The end caps of a subsea battery housing come off for service. Each cap is a spun aluminium dome that needs a rigid rim to seal and clamp by.

Heights run outward from the joint face:
- The housing's face has a 312 mm bore and an O-ring groove from 329.6 to 343.6 mm diameter. The rim closes on it and must centre itself in the bore.
- A V-band clamps the joint. It needs a flange 366 mm across and 8 mm thick, sloping in to 350 mm at a height of 11 mm. Above that, stay under 350 mm.
- The dome's edge, 319 to 338 mm across, is welded on at the outer end.
- Outside pressure is 3.07 MPa, in sea water.
- 16 a year.

The sea presses the cap on with 3.07 MPa over the seal's 343.6 mm, or 285 kN. The flat face outside the bore, less the groove, has about 20,000 mm², so it bears 14 MPa. The band only holds the joint at the surface.

I plasma-cut a ring from 6061 plate, which welds to the dome, and mill it. A spigot 311.6 mm across and 4 mm long centres it with 0.2 mm of play on each side; a small chamfer helps it in. The flange follows the band's profile.

Above it the hub is 346 mm across, so the band clears it, and the bore is 296 mm. The dome's edge therefore lands within the top face, with metal on both sides for the weld: 11.5 mm inside it, but only 4 mm outside. The ring is 24 mm high to hold that weld away from the joint. Heat still moves the metal, so the seal face and spigot are cut after welding.

The part in CadQuery (millimetres):

```python
"""Cap collar."""

import cadquery as cq

COLLAR_L = 24
COLLAR_BORE = 312
V_FLANGE = [(183, 0), (183, 8), (175, 11), (173, 11)]
PILOT = [
    (COLLAR_BORE / 2 - 0.2 - 0.5, -4),
    (COLLAR_BORE / 2 - 0.2, -4 + 0.5),
    (COLLAR_BORE / 2 - 0.2, 0),
]
CAP_COLLAR = [(148, -4), *PILOT, *V_FLANGE, (173, COLLAR_L), (148, COLLAR_L)]

collar = cq.Workplane("XZ").polyline(CAP_COLLAR).close().revolve(360, (0, 0), (0, 1))

result = collar
```
